- Soft bumper along each flank of a mobile robot. It must pass any touch on to a switching strip and then give way while the robot stops.
- Datum: the strip's centre, on the face of its backing rail; x forward, z up.
- Strip: 810 long, 14 high, 6 thick, stuck to the rail.
- Rail: flat, x ±410, z -54 to +48. Ahead of it is an open gap, up to the front cover at x 464. Behind it, from x -412, the rear bumper's rail runs on flush.
- The rear bumper begins at x -423. A body panel begins at z 58. The floor is at z -92.
- Room outward: 90 mm.
- Motion: in a turn the flank swings out at 0.15 m/s. The stop begins 0.05 s after contact and slows at 1 m/s².
- Indoors, frequent scuffs.
- 80 a year, both sides.

After contact the flank travels 0.15 × 0.05 s plus 0.15²/2, together 19 mm. I make the bumper 48 deep. Over the 6 mm strip that leaves 42 mm of foam, so the stop uses less than half. At the strip's front end, under the rounding, 33 mm are left, and the stop uses 19 of them.

A solid block would spread a light touch over the whole rail. So the back is hollowed, 76 high and 30 deep, and a central rib rests on the strip, 14 wide where they meet. The walls around the hollow are about 18 thick and fold, while the rib presses the strip.

Skinned polyurethane foam gives a scuff-proof face without a cover. It is moulded lying on its back, with 2 degrees of draft outside and in the hollow, and glued to the rail. Only the square rear end has no draft, and foam this soft comes out without it.

The length is 884, from x -421 to 463, so only the front 3 mm stand free ahead of the lengthened rail. The front end is rounded on the full 48 so that it doesn't catch, and the long edges on 14. Top and bottom are alike, so one mould serves both flanks.

The brief's strip ends at x 405 and its rail at 410. With these, a touch on the last 58 mm pushes the foam into the open gap, and the robot may not stop. So I ask the rail's designer to run the rail on to x 460 at its front end, 4 mm short of the front cover, which makes a left and a right rail of it. The strip must be 848 long, from x -405 to 443. The bumper needs both, and its hollow and rib are drawn to suit, up to x 445. The hollow's front end slopes back at about 45 degrees over the outer two thirds of its depth. A square end would leave only 6 mm of wall inside the rounding; the slope leaves at least 16. Past the strip there are 20 mm of foam at the front and 16 at the rear, both backed by a rail; press there on the first piece to see that the strip switches.

CAD program (CadQuery, mm):

```python
"""Side bumper. The brief's datum lies at x = 66 (AXLE_X), y = 0, z = 0; Y points outward."""

from math import radians, tan
import cadquery as cq

BUMPER_H = 112
BUMPER_OUT = 48
BUMPER_X = (-355, 529)
BUMPER_EDGE = 14
BUMPER_DRAFT = 2
EDGE_STRIP = (14, 6)
EDGE_STRIP_X = (-405, 443)  # from the datum; the strip runs on under the front rounding
BUMPER_HOLLOW = (76, 30)  # height and depth; a rib across it bears on the strip
AXLE_X = 66


def bumper_section(height, out):
    """The foam's section, Y outward from the rail's face."""
    lean = out * tan(radians(BUMPER_DRAFT))
    corners = [(0, -height / 2), (out, lean - height / 2), (out, height / 2 - lean), (0, height / 2)]
    return cq.Sketch().polygon(corners + corners[:1]).vertices(">X").fillet(BUMPER_EDGE).reset()


def hollow_section():
    """Two grooves and the strip's room between them, Y outward from the rail's face. The rib that is left rests on the strip."""
    (high, deep), (wide, thick), draft = BUMPER_HOLLOW, EDGE_STRIP, tan(radians(BUMPER_DRAFT))
    half = [(0, high / 2), (deep, high / 2 - deep * draft), (deep, wide / 2 + (deep - thick) * draft), (thick, wide / 2)]
    corners = half + [(y, -z) for y, z in half[::-1]]
    return cq.Sketch().polygon(corners + corners[:1]).vertices(">X").fillet(3).reset()


(x0, x1), deep = BUMPER_X, BUMPER_HOLLOW[1]
back, front, lean = AXLE_X + EDGE_STRIP_X[0] - 2, AXLE_X + EDGE_STRIP_X[1] + 2, deep * tan(radians(BUMPER_DRAFT))

# The front end slopes back, which keeps a wall inside the bumper's rounding.
hollow_ends = (
    cq.Workplane("XY")
    .polyline([(back, 0), (front, 0), (front - lean / 3, deep / 3), (front - 2 * deep / 3, deep), (back + lean, deep)])
    .close()
    .extrude(BUMPER_H, both=True)
)
hollow = (
    cq.Workplane("YZ", origin=(back, 0, 0))
    .placeSketch(hollow_section())
    .extrude(front - back)
    .intersect(hollow_ends)
)

section = bumper_section(BUMPER_H, BUMPER_OUT)
rounding = (
    cq.Workplane("YZ", origin=(x1 - BUMPER_OUT, 0, 0))
    .placeSketch(section)
    .revolve(90, (0, 0, 0), (0, -1, 0))
)
result = (
    cq.Workplane("YZ", origin=(x0, 0, 0))
    .placeSketch(section)
    .extrude(x1 - BUMPER_OUT - x0)
    .union(rounding)
    .cut(hollow)
)
```
